A rover's battery hatch has a flat lid with a foam seal beneath. The seal needs something to press on that keeps deck water out.

Datum: centre of the hatch, on the deck's upper face.

- The deck is 3 mm 5052 sheet with an opening of 808 × 369 mm and 12 mm corners, which must stay clear.
- Tubes on three sides of the deck rise 9 mm above it. The fourth side is open.
- The lid's screws have 12 mm shoulders and stand at (±423, 0) and (±210, ±203.5).
- The foam needs a flat, unbroken land at least 8 mm wide.
- Permanently fixed; rain, mud and hose water. 20 a year.

If mud dams the open side, water can stand as high as the tubes, 9 mm. The ring is therefore 10 mm high, so that water spills over the tubes before it reaches the seal.

Its inside follows the opening, 808 × 369 mm. A width of 10 mm gives the foam its land and keeps the ring 3 mm clear of the screws' shoulders. Outside it measures 828 × 389 mm, with 22 mm corners that keep the width even.

I cut it whole by laser from 10 mm 5052-H32 plate. Four bars would need less plate, but their corner welds would lie right under the foam and have to be dressed flat. The plate from the middle is left for smaller pieces. The ring is welded to the deck and painted with the hull.

CAD program (CadQuery, mm):

```python
"""Coaming."""

import cadquery as cq

COAMING_W, COAMING_H = 10, 10  # it stands higher than the tubes round the deck
LID_HALF = 436
LID_FROM = 491
LID_TO = 924
LID_LAND = 32


def plate(w, thickness):
    """A flat piece, centred on z = 0, reaching w beyond the hatch all round."""
    return (
        cq.Workplane("XY")
        .box(2 * (LID_HALF - LID_LAND + w), LID_TO - LID_FROM - 2 * (LID_LAND - w), thickness)
        .edges("|Z")
        .fillet(12 + w)
    )


result = plate(COAMING_W, COAMING_H).cut(plate(0, 2 * COAMING_H))
```
